A shop robot's battery, 160 × 96 × 80 mm and 2.4 kg, is changed from below, and this part holds it up; 100 a year. Take x rearward and y sideways from the robot's centre. The battery stands at -10/0 in an opening of 163 × 99 in the chassis, a 10 mm steel plate, with its underside flush with the plate's. Two straps over it, 16 wide, end in feet with 4.5 mm holes at -50/±60 and 40/±60. The feet reach y ±67, and at each strap the opening widens to y ±68.5 over a length of 19, so they pass down through the chassis. The chassis offers M5 threads at -72/±60 and 16/±60. Screw heads 10.5 across hang below it at 62/±64, and the wheels' axles come out downward beyond y ±73. The floor is 34 mm below the chassis, of which 20 may be used. Weight this low helps the robot to stand.

Battery, straps and tray should come out as one unit, so the tray takes the straps' screws as well as its own. It is cut from the same 10 mm S235 as the chassis. For 24 N of battery that is far more than strength asks, but it adds about 1.5 kg where weight is useful, needs no second plate in stock, and gives the straps' M4 screws a thread without nuts. It uses 10 of the 20 mm below.

The outline is 150 long and 134 wide. It stops at y ±67, so a wheel can be taken out while the battery stays in. At the rear it steps in to ±48 to pass the screw heads at 62/±64. The battery stands over the front edge by 10 mm.

Four 5.5 mm holes take the M5 screws from below. Laser cutting is followed by a jig for holes and threads, tumbling to break the edges, and powder coating with the M4 threads plugged.

The part in build123d (millimetres):

```python
"""Battery tray."""

from build123d import *

SIDES = (-1, 1)  # left, right
CLEAR = {3: 3.4, 4: 4.5, 5: 5.5, 6: 6.6, 8: 9}  # ISO 273 clearance holes
CHASSIS_T = 10
STRAP_X = (-50, 40)
STRAP_SCREW = 60
TRAY_CORNERS, TRAY_X, TRAY_Y = [(-80, 67, 6), (50, 67, 4), (50, 48, 4), (70, 48, 6)], (-72, 16), 60
STRAP_SCREWS = [(x, s * STRAP_SCREW) for x in STRAP_X for s in SIDES]


def rounded_outline(half, mirrored=(1, -1)):
    """A symmetric outline from the (x, y, radius) corners of one half."""
    points = half + [(x * mirrored[0], y * mirrored[1], r) for x, y, r in half[::-1]]
    with BuildSketch() as outline:
        Polygon(*[p[:2] for p in points], align=None)
        for x, y, r in points:
            fillet(outline.vertices().sort_by_distance((x, y, 0))[0], r)
    return outline.sketch if outline.face().normal_at().Z > 0 else Sketch([-outline.face()])


TRAY_SCREWS = [(x, s * TRAY_Y) for x in TRAY_X for s in SIDES]


def plate(outline, thickness, *holes):
    """A flat piece with groups of (diameter, centres)."""
    with BuildPart() as part:
        with BuildSketch():
            add(outline)
            for d, centres in holes:
                with Locations(*centres):
                    Circle(d / 2, mode=Mode.SUBTRACT)
        extrude(amount=thickness)
    return part.part


result = plate(rounded_outline(TRAY_CORNERS), CHASSIS_T, (CLEAR[5], TRAY_SCREWS), (4, STRAP_SCREWS))
```
